The last gear of a toy robot's wheel drive turns the axle.
- It meshes with a 10-tooth pinion: module 0.5, 20°, profile shift +0.35, centres 11 mm apart. Ratio 3.4.
- It sits on a 3 mm steel axle, against a collar. Distances below run inward from that collar.
- The axle is smooth and 3 mm across up to 2.3 mm; from there it tapers to 2 mm.
- The mating pinion's teeth lie from 0.1 to 4.2 mm; the wheel they belong to begins at 4.2 mm.
- On the gear's own axis another pinion, 6.35 mm across, turns freely and ends at 3.1 mm.
- The case leaves a radius of 9.2 mm.
- Torque: 40 mN m running, and up to 180 mN m before a clutch in the wheel slips.
- It must not slip on the axle.
- Greased, indoors, quiet.
- 400,000 a year.

The ratio fixes 34 teeth, and a shift of -0.35 keeps the 11 mm centres. The width is the open question.

At 180 mN m the teeth carry 0.18/0.0085 = 21 N. With a form factor of about 0.3, a face 3.7 mm wide sees 21/(3.7 x 0.5 x 0.3) = 38 MPa, which acetal can take now and then. A face of 1.8 mm would see 78 MPa and fail.

Only 3.1 mm is free on the axis, so the toothed rim reaches back round the free pinion, in a recess at least 7.2 mm across. That puts the teeth from 0.1 to 3.8 mm, all in mesh and 0.4 mm clear of the next wheel.

The gear is injection-moulded acetal, quiet and slippery, with teeth and bore in the same half of the tool so they run true. The 2.95 mm bore is pressed on the axle up to the collar. On a smooth axle that grip is too weak: less the bore's lead-in it is 2.05 mm long, and at about 25 MPa and a friction of 0.2 it holds 0.2 x 25 x π x 3 x 2.05 x 1.5 = 145 mN m when new, and about half of that once the acetal has crept. The gear would slip before the clutch does. So before the gear is made, the axle's seat must get a straight knurl, which the axle's designer is asked for: from 0.25 to 2.3 mm, some 20 ridges, 3.15 mm over the crests. They bite 0.1 mm deep and press on the acetal with 120/(20 x 0.1 x 2.05) = 29 MPa at 180 mN m, under half its strength; that grip still has to be tested. A ring-shaped hollow in the outer face thins the web between hub and rim, but with a recess of 7.2 mm only to 2.4 mm, where hub and rim have 1.5 mm; it would cool last and could pull the teeth out of round. So the recess in the inner face is 12 mm across at the web, which brings the web to 1.6 mm.

CAD program (CadQuery, mm):

```python
"""Output gear. Its rim reaches back round the free pinion; its hub is pressed on the axle, up to the collar, and needs a knurl on the axle's seat.
The collar's face is at z = 3, and the brief's distances run from there toward -z."""

import math
import cadquery as cq

MODULE = 0.5
GEAR_Z = 34
SHIFT = 0.35
BACKLASH = 0.1
GEAR_STEP = 3
OUTPUT_W = 3.7
GEAR_PLAY = 0.1
AXLE_D = 3


def turned(points):
    return cq.Workplane("XZ").polyline(points).close().revolve(360, (0, 0, 0), (0, 1, 0))


def gear_outline(teeth, shift, z):
    """Involute teeth of 20 degrees with round roots; the first points along x."""
    pitch_r, pressure = MODULE * teeth / 2, math.radians(20)
    base_r, tip_r, root_r = pitch_r * math.cos(pressure), pitch_r + MODULE * (1 + shift), pitch_r - MODULE * (1.25 - shift)
    involute = lambda a: math.tan(a) - a
    thick = MODULE * (math.pi / 2 + 2 * shift * math.tan(pressure)) - BACKLASH / 2
    half = lambda r: thick / (2 * pitch_r) + involute(pressure) - involute(math.acos(min(base_r / r, 1)))
    at = lambda r, a: (r * math.cos(a), r * math.sin(a))
    flank_r = root_r + MODULE / 4
    radii = [flank_r, *([(flank_r + base_r) / 2] if base_r > flank_r + 0.05 else []), *[base_r + (tip_r - base_r) * f for f in (0.05, 0.3, 0.55, 0.8, 1)]]
    step = math.tau / teeth
    outline = cq.Workplane("XY", origin=(0, 0, z)).moveTo(*at(flank_r, -half(flank_r)))
    for a in (k * step for k in range(teeth)):
        up, down = [at(r, a - half(r)) for r in radii], [at(r, a + half(r)) for r in radii[::-1]]
        outline = (
            outline.spline(up[1:], includeCurrent=True)
            .threePointArc(at(tip_r, a), down[0])
            .spline(down[1:], includeCurrent=True)
            .threePointArc(at(root_r, a + step / 2), at(flank_r, a + step - half(flank_r)))
        )
    return outline.close()


def bore(d, z0, z1, lead=0.25):
    """A hole from z0 to z1 with a lead-in at z0."""
    r = d / 2
    return turned([(0, z0), (r + lead, z0), (r, z0 + math.copysign(lead, z1 - z0)), (r, z1), (0, z1)])


rim = GEAR_STEP - GEAR_PLAY - OUTPUT_W
result = (
    gear_outline(GEAR_Z, -SHIFT, rim)
    .extrude(OUTPUT_W)
    .union(cq.Workplane("XY").circle(3).extrude(GEAR_STEP))
    .cut(turned([(0, 0), (6, 0), (6.2, rim), (0, rim)]))  # the wide recess leaves a web of 1.6
    .cut(bore(AXLE_D - 0.05, GEAR_STEP, rim))
    .cut(turned([(3, GEAR_STEP), (3.2, 1.6), (6, 1.6), (6.2, GEAR_STEP)]))
)
```
